The drum-shaped body of a robot is covered by a plastic sheet 1.5 mm thick, which lies on a hoop 25 mm wide at each side. Each hoop needs a part that holds the sheet's edge down along the top and rear.

- Path along the sheet's outer face, from front to back: 11 degrees of arc at 217 mm radius up to the top, 5 mm level, 90 degrees at 193 mm radius, then 51 mm straight down to a rail. The sheet itself ends 15 mm down this straight; the hoop goes on to the rail.
- M4 threads in the hoop's centre line: 3.4 degrees before the top, 45 degrees round the rear arc, and 7 mm down the straight.
- A similar part for the front ends where this one begins; a flat strip crosses over the lowest screw.
- The tyre's inner face is 5 mm outboard of the hoop's edge.
- The sheet must be pressed evenly between screws up to 170 mm apart, and the edge is in full view.
- Needed: 40 a year, indoors.

The part is a long, narrow clamp that follows two radii. A strip is laser-cut flat with its holes and then rolled, which needs no tool of its own at 40 a year. 5052-H32 aluminium rolls to these radii without cracking and looks tidy bare.

The width of 25 mm matches the hoop, so the edges line up and the 5 mm to the tyre stays free. At 2 mm thick the strip is stiffer than the 1.5 mm plastic under it, and its curve presses the sheet down between the screws.

Its outer radii are 219 and 195 mm, 2 mm outside the sheet. The length along the outside is about 404 mm, which leaves 0.5 mm to the front band and 0.5 mm above the rail, so the ends don't push on their neighbours. Below the sheet's end the last 35.5 mm of the strip stand 1.5 mm off the hoop, held by the lowest screw alone.

Three 4.5 mm holes on the centre line take the M4 screws. The lowest screw also holds the cross strip.

The part in CadQuery (millimetres):

```python
"""Rear band, drawn where it stands on the robot: x across from the hoop's centre line, y to the rear and z up from the wheel axle.

Stations are lengths along the outside of the whole drum, from its front foot; this part begins at 328.5.
"""

from math import cos, radians, sin
import cadquery as cq

FRAME_TOP = -20
FRONT_Y, REAR_Y = -226, 193
SECTION_W = 25
DRUM_TOP, FRONT_R, REAR_R = 226, 219, 195
BAND_T = 2
STRIP_W = 16
FRONT_LEG, REAR_LEG = DRUM_TOP - FRONT_R - FRAME_TOP, DRUM_TOP - REAR_R - FRAME_TOP
CROWN = REAR_Y - REAR_R - FRONT_Y - FRONT_R
DRUM_RUNS = [(FRONT_LEG, None), (FRONT_R * radians(90), FRONT_R), (CROWN, None), (REAR_R * radians(90), REAR_R), (REAR_LEG, None)]
DRUM_L = sum(length for length, _ in DRUM_RUNS)
TOP_STRIP_AT, REAR_STRIP_AT = 320, DRUM_L - 44
BAND_SCREW_AT = [15, 163, 358, 530]
CLEAR = 4.5


def station(runs, start, heading, turn, s, depth=0):
    """The point (y, z) and outward normal at length s along a line of straights and arcs, so far under its outside."""
    y, z = start
    for length, radius in runs:
        step = min(s, length)
        if radius:
            after = heading + turn * step / radius
            y, z, heading = y + turn * radius * (sin(after) - sin(heading)), z - turn * radius * (cos(after) - cos(heading)), after
        else:
            y, z = y + step * cos(heading), z + step * sin(heading)
        s -= step
    out = (turn * sin(heading), -turn * cos(heading))
    return (y - out[0] * depth, z - out[1] * depth), out


def on_drum(s, depth=0):
    return station(DRUM_RUNS, (FRONT_Y, FRAME_TOP), radians(90), -1, s, depth)


def point(s, depth=0):
    return on_drum(s, depth)[0]


DRUM_SCREW_AT = (*BAND_SCREW_AT, TOP_STRIP_AT, REAR_STRIP_AT)

first, last = TOP_STRIP_AT + STRIP_W / 2 + 0.5, DRUM_L - 0.5
half_width = SECTION_W / 2
holes = [s for s in DRUM_SCREW_AT if first < s < last]

# Stations where the crown begins and ends, and where the rear leg begins
crown_from = FRONT_LEG + FRONT_R * radians(90)
crown_to = crown_from + CROWN
leg_from = DRUM_L - REAR_LEG
front_mid, rear_mid = (first + crown_from) / 2, (crown_to + leg_from) / 2

result = (
    cq.Workplane("YZ")
    .moveTo(*point(first))
    .threePointArc(point(front_mid), point(crown_from))
    .lineTo(*point(crown_to))
    .threePointArc(point(rear_mid), point(leg_from))
    .lineTo(*point(last))
    .lineTo(*point(last, BAND_T))
    .lineTo(*point(leg_from, BAND_T))
    .threePointArc(point(rear_mid, BAND_T), point(crown_to, BAND_T))
    .lineTo(*point(crown_from, BAND_T))
    .threePointArc(point(front_mid, BAND_T), point(first, BAND_T))
    .close()
    .extrude(half_width, both=True)
)

for s in holes:
    (y, z), (out_y, out_z) = on_drum(s, -1)
    start = cq.Plane(origin=(0, y, z), xDir=(1, 0, 0), normal=(0, -out_y, -out_z))
    result = result.cut(cq.Workplane(start).circle(CLEAR / 2).extrude(BAND_T + 2))
```
